The thumb of a powered rehabilitation glove has its own air-driven actuator. It needs a base that leaves the back of the hand and turns down beside the thumb's root.

Requirements, in mm along the piece from a datum on the back of the hand, with "across" positive toward the fingers:

- Sewn under the glove's back panel, on the flat before 4.
- From 4 the hand turns down by 70°, at a radius of about 12.
- The actuator's root stands at 42 along and -6.5 across, turned 21° toward the fingers.
- Behind the root, a stiff heel, 13 wide at its rear end, runs back 22.4 on a tape 16 wide. The heel must not lie on the bend.
- The tape takes the actuator's thrust of 23 N, which still tips the root with up to 0.32 N m.
- Against skin, and must stretch with the thumb: as it curls, the actuator's root moves up to 15 forward.
- 30,000 a year.

A soft, very elastic sheet suits the skin, the bend and the root's travel, so this is foam-backed stretch fabric, 2 mm thick, die cut flat. Between the start of the bend and the tape lie about 18 mm of free cloth, so 15 mm of travel can stretch it by about 80%, less what the panel gives. The fabric must therefore stretch easily to twice its length; a stiffer one would hold the thumb back.

The heel sets the shape. Turned by 21°, it ends at about 21 mm along and 14.5 mm across on the wrist side. That is its middle; the corner nearest the bend lies 6.5 x sin 21° = 2.3 mm further back, at 18.8 mm. The bend is over at 18.7 mm, so the heel just clears it. Sewn 1 mm too far back, that corner would stand over cloth that falls away by less than 0.1 mm, which does no harm. So the heel rests on cloth that stays flat, where it can press against the hand and resist tipping. To hold the tape's slanted rear end, the blank is widest there: 38 mm, from -25 to 13 across.

Toward the thumb it narrows to 24 mm and ends about 4 mm beyond the root, in an edge nearly square to the actuator, so that little cloth lies under the moving joint. At the other end it runs back to -11 mm. That leaves 15 mm flat under the panel for the seam. The four end corners have 3 mm radii.

The model, in CadQuery:

```python
"""Thumb gusset. The patterns for bellows, loops, band, straps and sleeves belong to other parts, and do not shape this one."""

import math
import cadquery as cq

CLOTH = 2  # foam rubber faced with stretch jersey
GUSSET_FOLD = (4, 12, 70)  # start in the flat, radius of the middle layer, angle toward the inside
GUSSET_FLAT = [(-11, -14), (4, -19), (19, -25), (50, -17), (42, 7), (19, 13), (4, 17), (-11, 16)]
CORNER_R = 3


def arc(radius, angle):
    """The move along an arc that starts along X and curls toward -Z."""
    return cq.Location((0, 0, -radius)) * cq.Location((0, 0, 0), (0, 1, 0), angle) * cq.Location((0, 0, radius))


def fold_length(fold):
    start, radius, angle = fold
    return radius * math.radians(abs(angle))


def on_fold(fold, s):
    """Where the outer face of folded cloth lies at s in the flat, from the start of the fold to its end."""
    start, radius, angle = fold
    return cq.Location((start, 0, 0)) * arc(radius + CLOTH / 2, angle * (s - start) / fold_length(fold))


def width_at(flat, s):
    crossings = [a[1] + (b[1] - a[1]) * (s - a[0]) / (b[0] - a[0]) for a, b in zip(flat, flat[1:] + flat[:1])
                 if a[0] != b[0] and min(a[0], b[0]) - 1e-6 <= s <= max(a[0], b[0]) + 1e-6]
    return min(crossings), max(crossings)


def section(flat, fold, s):
    y0, y1 = width_at(flat, s)
    corners = [(0, y0, 0), (0, y1, 0), (0, y1, -CLOTH), (0, y0, -CLOTH)]
    return cq.Wire.makePolygon(corners, close=True).moved(on_fold(fold, s))


def folded(flat, fold):
    """A die-cut blank, laid over a fold that runs along Y. It is sewn flat, and the hand gives it this fold"""
    start, radius, angle = fold
    end = start + fold_length(fold)
    blank = (
        cq.Workplane("XY")
        .polyline(flat).close()
        .extrude(-CLOTH)
        .edges("|Z").filter(lambda e: not 0 < e.Center().x < 20)
        .fillet(CORNER_R)
    )

    # flat stretches on both sides of the fold
    half = cq.Workplane("XY").box(100, 100, 10, centered=(False, True, True))
    hand_side = blank.intersect(half.translate((start - 100, 0, 0)))
    thumb_side = blank.intersect(half.translate((end, 0, 0)))
    thumb_side = cq.Workplane(obj=thumb_side.val().moved(on_fold(fold, end) * cq.Location((-end, 0, 0))))

    steps = 2 + int(abs(angle) / 10)
    stations = [start + (end - start) * i / steps for i in range(steps + 1)]
    bend = cq.Solid.makeLoft([section(flat, fold, s) for s in stations])

    return hand_side.union(cq.Workplane(obj=bend)).union(thumb_side)


result = folded(GUSSET_FLAT, GUSSET_FOLD)
```
